Two folding propeller blades turn on upright pins, and this part ties the pins' upper ends together. Let z = 0 be the top of the blades' 26 mm thrust washers and the midpoint between the pins the origin. The pins stand at x ±35, are 7.96 mm in diameter, rise to z = 2.2 and have M4 threads in their ends. At 4,236 rpm each pin pulls outward on the part with about 2 kN, and each blade lifts against it with about 110 N. Four M4 cap screws with 7 mm heads hold the propeller to the motor, on a 31 mm circle at 45° to the line of the pins; a crew must be able to lift them out with this part in place. It flies in fertiliser spray, and 1,500 are wanted each year.

Most of the load is plain tension between two pins, so the bridge is a flat bar 4 mm thick and 98 mm long, milled from 7075-T6 and anodised.

Round the pins it is 28 mm wide, 2 mm more than the blade washers that bear on it. The waist is only 14 mm wide: the screw heads come within 7.5 mm of the centre line, so they lift out past it. The pins enter 8 mm seats 2.2 mm deep, which take the side pull. M4 bolts through the remaining 1.8 mm hold the bridge down against the blades' lift.

A slot and two windows take out metal between the pins. The smallest section left, at the windows' inner ends, is about 31 mm², so 2 kN gives an average of 65 MPa, far below the alloy's yield. The upper half of the thickness is stepped in and its edges are chamfered by 0.5 mm.

The model, in build123d:

```python
"""Bridge."""

from build123d import *

CLEAR = {2.5: 2.7, 3: 3.4, 4: 4.5, 5: 5.5}  # clearance holes
PIVOT = 35
PIN_D = 8
PIN_SEAT = 2.2
BRIDGE_T, BRIDGE_STEP, BRIDGE_CHAMFER = 4, 2, 0.5
BRIDGE_PLAN = [(49, 8), (PIVOT, 14), (23, 14), (15, 7)]
BRIDGE_CROWN = [(45, 6), (22, 13), (15, 7)]
BRIDGE_SLOT, BRIDGE_WINDOW = (21.5, 5.5), (20.7, 14.5, 9.5, 3)
MIN = Align.MIN
MID = Align.CENTER
UP = (MID, MID, MIN)


def both_sides(half):
    """An outline that is symmetric about its first axis, from the half above it."""
    return [*half, *[(a, -b) for a, b in reversed(half) if b]]


def four_ways(quarter):
    """An outline that is symmetric about both axes, from a quarter that runs toward the second axis."""
    return both_sides([*quarter, *[(-a, b) for a, b in reversed(quarter)]])


def shape(points, radius=0, plane=Plane.XY):
    """A face through points, with its corners rounded; its normal is the plane's."""
    area = sum(a[0] * b[1] - a[1] * b[0] for a, b in zip(points, [*points[1:], points[0]]))
    with BuildSketch(plane) as sketch:
        Polygon(*(points if area > 0 else points[::-1]), align=None)
        if radius:
            fillet(sketch.vertices(), radius)
    return sketch.sketch


def level(z):
    return Plane.XY.offset(z)


def bridge_openings():
    at, length, width, corner = BRIDGE_WINDOW
    with BuildSketch() as openings:
        SlotOverall(*BRIDGE_SLOT)
        with Locations((-at, 0), (at, 0)):
            add(shape(four_ways([(length / 2, width / 2 - corner), (length / 2 - corner - 0.5, width / 2)]), 2))
    return openings.sketch


with BuildPart() as bridge:
    extrude(shape(four_ways(BRIDGE_PLAN), 3.2), BRIDGE_STEP)
    extrude(shape(four_ways(BRIDGE_CROWN), 3.2, level(BRIDGE_STEP)), BRIDGE_T - BRIDGE_STEP)
    extrude(bridge_openings(), BRIDGE_T, mode=Mode.SUBTRACT)
    chamfer(bridge.faces().sort_by(Axis.Z)[-1].edges(), BRIDGE_CHAMFER)
    with Locations((-PIVOT, 0), (PIVOT, 0)):
        Hole(CLEAR[4] / 2)
        Cylinder(PIN_D / 2, PIN_SEAT, align=UP, mode=Mode.SUBTRACT)

result = bridge.part
```
